Each finger of a robotic hand is driven by three ball screws, and this part holds their feet. Take the underside of the finger's steel frame as z = 0, x across, y to the back.

The screws stand at (-6, -8), (6, -8) and (0, 6.9). Each runs in two flanged bearings MF93 (3 × 9 × 2.5 mm, flange 10.2 × 0.6), which take 80 N of thrust up or down. The upper flange's underside lies at z = 0. The inner rings are clamped over a shim of about 0.2 mm. The front pairs need greasing after assembly.

The frame's tail runs down past this part: 16 mm wide, from y = 12.5 to 20. It is a channel open to the front, with flanges 1.6 mm thick and its web from y = 17.5. It should locate the part. Two M2 screws come up at (±9, 10) into the frame; round them, spacer legs press from below, at x = 6.4 to 11.5 and y = 5.5 to 12. A palm cover will be held by an M1.6 screw from the front, at x = 0. The next finger's parts begin 14.4 mm from the middle. 100 a year.

Three bearing seats must stand true to each other and to the frame's tail, so one aluminium plate is milled and carries them all.

A pair of MF93 needs 2 × 1.9 mm of seat, and 0.2 mm between the outer rings to match the shim. That makes 4 mm. The plate is 3 mm thick, and a 10.8 mm boss under each seat adds the last millimetre, so the legs still meet a flat face. One flange bears on top and the other on the boss, which takes thrust both ways.

The plate is 23 mm wide. Beside the front seats 1 mm of wall remains, and 3 mm between them. A cut 16.06 mm wide embraces the tail, and places the plate from side to side. The tail's 1.6 mm flanges place it from front to back: the plate is pushed back against them while its screws are tightened. The round reliefs in the cut's corners therefore go into its sides, with their centres at (±8.03, 13.8), and leave 2.2 mm of plate beside them. Set diagonally into the corners, they would be 2.05 mm wide just where the flanges bear. The screws' 2.2 mm holes would then let the plate shift by 0.1 mm either way, and turn until the front seats stand about 0.2 mm aside.

Two 1.2 mm holes in the front edge reach the gap between the front bearings, for grease. The M1.6 thread lies between them, where the wall is thickest.

The part in OpenSCAD (millimetres):

```openscad
// Bearing plate. Here z = 0 is the underside of the 3 mm plate, so the frame's underside lies at z = 3; the bosses reach down to z = -1.

$fn = 96;
eps = 0.01;

MODULE_HALF = 11.5;
SCREW_X = 6;
FRONT_Y = -8;
REAR_Y = 6.9;  // the three ball screws stand in a triangle
FRONT_DRIVES = [[-SCREW_X, FRONT_Y], [SCREW_X, FRONT_Y]];
DRIVES = concat(FRONT_DRIVES, [[0, REAR_Y]]);
COVER_HOLE_PITCH = 0.35;
LEAD_IN = 0.3;
BACK_Y = 20;
TAIL_HALF = 8;
FLANGE_Y = 12.5;
PLATE_SCREWS = [[-9, 10], [9, 10]];
PLATE_SCREW_D = 2.2;
PLATE_FRONT = -13.5;
BEARING_PLATE_T = 3;
BOSS_D = 10.8;
BOSS_H = 1;
GREASE_HOLE_D = 1.2;
GREASE_HOLE_Z = 1.2;  // in the plate's front edge, between each front drive's pair of bearings
COVER_HOLE_D = 1.6;
COVER_HOLE_TAPPED = 2.5;  // in the middle of the plate's front edge, for the palm cover
PLATE_RELIEFS = [for (side = [-1, 1]) [side * (TAIL_HALF + 0.03), FLANGE_Y + 1.3]];
PLATE_RELIEF_D = 2.6;  // in the cut's sides, so that the tail's flanges bear in full width
FOOT_OD = 9;

// A hole from the plate's front edge towards +y.
module front_bore(x, z, d, depth) {
    translate([x, PLATE_FRONT - eps, z])
        rotate([-90, 0, 0])
            cylinder(d = d, h = depth + eps);
}

// A blind thread, with its core hole running on.
module tapped(x, z, d, pitch, depth, drilled) {
    front_bore(x, z, d, depth);
    front_bore(x, z, d - pitch, drilled);
}

// A rectangle between limits, with round corners.
module patch(u, v, r = 0) {
    offset(r = r)
        offset(delta = -r)
            translate([u[0], v[0]])
                square([u[1] - u[0], v[1] - v[0]]);
}

// The plate embraces the frame's tail, which locates and clocks it.
module plate_outline() {
    difference() {
        patch([-MODULE_HALF, MODULE_HALF], [PLATE_FRONT, BACK_Y], 1);
        patch([-TAIL_HALF - 0.03, TAIL_HALF + 0.03], [FLANGE_Y, 2 * BACK_Y]);
        for (p = PLATE_RELIEFS)
            translate(p)
                circle(d = PLATE_RELIEF_D);
    }
}

// A bearing bore through boss and plate, with a lead-in at both ends.
module bearing_bore() {
    r = FOOT_OD / 2;
    rotate_extrude()
        polygon([
            [0, -BOSS_H - eps],
            [r + LEAD_IN + eps, -BOSS_H - eps],
            [r, -BOSS_H + LEAD_IN],
            [r, BEARING_PLATE_T - LEAD_IN],
            [r + LEAD_IN + eps, BEARING_PLATE_T + eps],
            [0, BEARING_PLATE_T + eps]
        ]);
}

module plate() {
    difference() {
        union() {
            linear_extrude(BEARING_PLATE_T)
                plate_outline();
            for (p = DRIVES)
                translate([p[0], p[1], -BOSS_H])
                    cylinder(d = BOSS_D, h = BOSS_H + eps);
        }
        for (p = DRIVES)
            translate(p)
                bearing_bore();
        for (p = FRONT_DRIVES)
            front_bore(p[0], GREASE_HOLE_Z, GREASE_HOLE_D, p[1] - PLATE_FRONT);
        tapped(0, BEARING_PLATE_T / 2, COVER_HOLE_D, COVER_HOLE_PITCH, COVER_HOLE_TAPPED, COVER_HOLE_TAPPED + 1);
        for (p = PLATE_SCREWS)
            translate([p[0], p[1], -eps])
                cylinder(d = PLATE_SCREW_D, h = BEARING_PLATE_T + 2 * eps);
    }
}

plate();
```
